A lip seal, 85 × 95 × 4, has to run on the trunnion of a robot's wrist, but the trunnion is aluminium, with a 70 mm journal (0 / −0.035). Measured outward from the journal's shoulder, the seal lies at 1 to 5 mm and the inner ring of a crossed roller bearing starts at 7 mm; that ring's face ends at about 83 mm diameter, and it is clamped against the shoulder, through the part wanted, with about 50 kN. The joint turns back and forth by ±180° at up to 450°/s, with oil behind the seal, and 1,000 are needed a year.

A lip would soon wear a groove into aluminium, so I give it a steel ring, turned from C45 tube, hardened to 50 HRC and plunge-ground on the 85 mm track.

The bore is ground to 69.92, which presses on the journal with 0.03 to 0.08 mm of interference. When the wrist warms up, aluminium grows more than steel, so the fit tightens and the ring does not creep.

The ring is 7 mm long and fills the space between shoulder and bearing, so the clamping force passes through it. Its last 0.6 mm step down to 78 mm, so that it touches only the bearing's inner ring and stays off the rollers. That face carries 50 kN with about 57 MPa.

The track is 5.6 mm long between its chamfers and reaches past the seal on both sides. A small chamfer leads the lip on.

The part in FreeCAD (millimetres):

```python
"""J5 seal ring."""

import math
import FreeCAD as App
import Part
from FreeCAD import Vector


def chamfered(profile):
    """The points (r, z) of a turned profile; a third number chamfers its corner, and a fourth is that chamfer's second leg."""
    points = []
    for before, (r, z, *size), after in zip(profile[-1:] + profile[:-1], profile, profile[1:] + profile[:1]):
        if not size:
            points.append((r, z))
        for other, leg in zip((before, after), 2 * size):
            share = leg / math.dist((r, z), other[:2])
            points.append((r + (other[0] - r) * share, z + (other[1] - z) * share))
    return points


def half_section(profile):
    """The face that is revolved about the Z axis."""
    points = [Vector(r, 0, z) for r, z in chamfered(profile)]
    return Part.Face(Part.makePolygon(points + points[:1]))


SEAL_RING_L = 7
SEAL_RING = [(34.96, 0, 0.5), (42.5, 0, 0.3), (42.5, SEAL_RING_L - 0.6, 0.5), (39, SEAL_RING_L - 0.6), (39, SEAL_RING_L), (34.96, SEAL_RING_L, 0.3)]

piece = half_section(SEAL_RING).revolve(Vector(0, 0, 0), Vector(0, 0, 1), 360)

result = piece
Part.show(result)
```
